Please design the fixed axle of a hub motor in a guide robot's drive wheel. The wheel is held from its inner side only. Positions are from the tyre's middle, outward positive.

- Outer bearing: bore 12, from +21 to +26, inner ring 14.9 across.
- Inner bearing: bore 15, from -26 to -17, inner ring 20.4 across.
- Stator carrier: bore 16, from -7 to +8, pressed on from outside.
- Lip seal for a 15 mm shaft, at about -28.
- Split block: grips 15 mm from -69 to -45. Its lower half is a flat plate 6.3 mm below the axis.
- Encoder cup: a 6 mm spigot, 5 long, pressed into the outer end; its shoulder sits at +26.5.

Four 2 mm leads enter near -12 and leave at the inner end. A 1.5 mm lead enters at the same place and runs outward to the encoder. Silicone sleeving, 0.4 mm thick, shields the leads from the axle's edges, and the four are potted where they leave it. The load is 280 N at the tyre's middle and 8 N m of motor torque. Road water reaches the inner end. We need 100 a year.

Water and a seal lip on bare metal call for stainless steel. I take 303 because it turns well, and nearly every surface here is round.

A 19 mm collar from -17 to -7 does three jobs. The inner bearing stops on one side of it and the stator carrier on the other. The 7 mm port for the leads also passes through it, where the wall is 5.5 mm.

From the inner end an 8 mm bore runs just past the port. Beyond it only the encoder's lead continues, so the bore drops to 4 mm and leaves more metal under the outer seats. A 6 mm counterbore, 7 deep, takes the cup. The 8 mm bore bypasses the lip seal, so only the potting round the leads keeps road water out of the motor there.

A milled flat, 1.2 mm deep, rests on the clamp's plate and takes the motor's torque. It ends at -45, so its shoulder also stops the axle from moving inward. There the bending is 280 N x 45 mm = 12.6 N m. The section modulus with bore and flat is about 275 mm³, which gives 46 MPa.

The part in FreeCAD (millimetres):

```python
"""Axle. Its z points outward from the tyre's middle, and its x down; WHEEL_Y and BLOCK_Y are from the robot's middle."""

import FreeCAD as App
import Part
from FreeCAD import Vector

TIGHT = 0.005  # a bearing's interference, on the radius
WHEEL_Y = 141
BLOCK_Y = (72, 96)
AXLE_END, AXLE_FLAT_TO = BLOCK_Y[0] - WHEEL_Y, BLOCK_Y[1] - WHEEL_Y  # the flat's shoulder stops on the clamp
AXLE_D, AXLE_BORE, AXLE_FLAT, AXLE_PORT, PORT_D, TIP_SEAT = 15, 8, 6.3, -12, 7, (6, 7)
AXLE = [(5.5, 26.5), (6 + TIGHT, 26), (6 + TIGHT, 21), (7.2, 21), (7.2, 10), (8 + 4 * TIGHT, 8.5), (8 + 4 * TIGHT, -7), (9.5, -7), (9.5, -17),
        (AXLE_D / 2 + TIGHT, -17), (AXLE_D / 2 + TIGHT, -26), (AXLE_D / 2, -26.5), (AXLE_D / 2, AXLE_END + 0.7), (AXLE_D / 2 - 0.7, AXLE_END)]


def rod(d, start, way, length):
    """A plain cylinder, for a boss or a hole."""
    return Part.makeCylinder(d / 2, length, Vector(*start), Vector(*way))


def turned(profile):
    """A piece revolved about z from its (radius, z) profile."""
    points = [Vector(r, 0, z) for r, z in profile]
    face = Part.Face(Part.makePolygon(points + points[:1]))
    return face.revolve(Vector(0, 0, 0), Vector(0, 0, 1), 360)


piece = turned([*AXLE, (AXLE_BORE / 2, AXLE_END), (AXLE_BORE / 2, AXLE_PORT + 4), (2, AXLE_PORT + 5.2), *[(r, AXLE[0][1] - z) for r, z in ((2, TIP_SEAT[1] + 0.6), (TIP_SEAT[0] / 2, TIP_SEAT[1]), (TIP_SEAT[0] / 2, 0))]])
piece = piece.cut(Part.makeBox(5, 20, 40, Vector(AXLE_FLAT, -10, AXLE_FLAT_TO - 40)))
piece = piece.cut(rod(PORT_D, (0, 0, AXLE_PORT), (1, 0, 0), 12))

result = piece.removeSplitter()
Part.show(result)
```
